A cable gland on an outdoor mains connector needs a seal that also holds the cable. Measure from the ledge that it stands on.

1. The ledge has a 14.4 mm hole and a round bead, 0.3 mm high, 16 mm across.
2. Round the foot is a rigid socket, 18 mm across and 1.5 mm deep.
3. Above it stand twelve fingers up to 11.5 mm, 18.6 mm across inside at the root and 18.9 mm at the tips. A nut bends the tips inward by up to 2.3 mm.
4. It grips sheaths from 10.5 to 13 mm directly. For thinner cable a separate rubber tube, 13.4 mm outside, is pressed into it and must be removable.
5. Cable pull is 100 N; service is from −25 to +60 °C, under water at times.
6. It must spring back for rewiring. Yearly need: 200,000.

Silicone stays elastic over the whole temperature range and springs back when the nut is slackened. I choose a plain thick tube, 60 Shore A, so that the fingers squeeze an even section.

- The 13.2 mm bore lets a 13 mm sheath slide in as far as the foot. There the socket's pinch narrows the bore by up to about 0.4 mm a side, to some 12.4 mm, so a sheath this thick must be pushed through the last 1.5 mm. On a 10.5 mm sheath the bore closes 1.35 mm a side, which leaves up to 0.95 mm of the fingers' stroke for squeeze.
- The outside is 18.8 mm, so the foot is pinched 0.4 mm a side in its socket. A 0.5 mm chamfer starts it in.
- The flat foot presses on the bead and closes the path round the outside.
- At 11.5 mm long it ends level with the finger tips, where they move most.

It is compression moulded and parted at the upper face, so no flash lies on the bore, outside or foot. Holding power on the cable is to be tested.

The part in build123d (millimetres):

```python
"""Cable seal."""

from build123d import *

FINGER_L = 10
SEAL_D = 18.8
SEAL_BORE = 13.2
SEAL_SUNK = 1.5
LEAD_IN = 0.5
SEAL_L = SEAL_SUNK + FINGER_L


def corner(sketch, r, z):
    return sketch.vertices().sort_by_distance((r, z))[0]


with BuildPart() as seal:
    with BuildSketch(Plane.XZ) as section:
        with Locations((SEAL_BORE / 2, 0)):
            Rectangle((SEAL_D - SEAL_BORE) / 2, SEAL_L, align=Align.MIN)
        chamfer(corner(section, SEAL_D / 2, 0), LEAD_IN)
    revolve(axis=Axis.Z)

result = seal.part
```
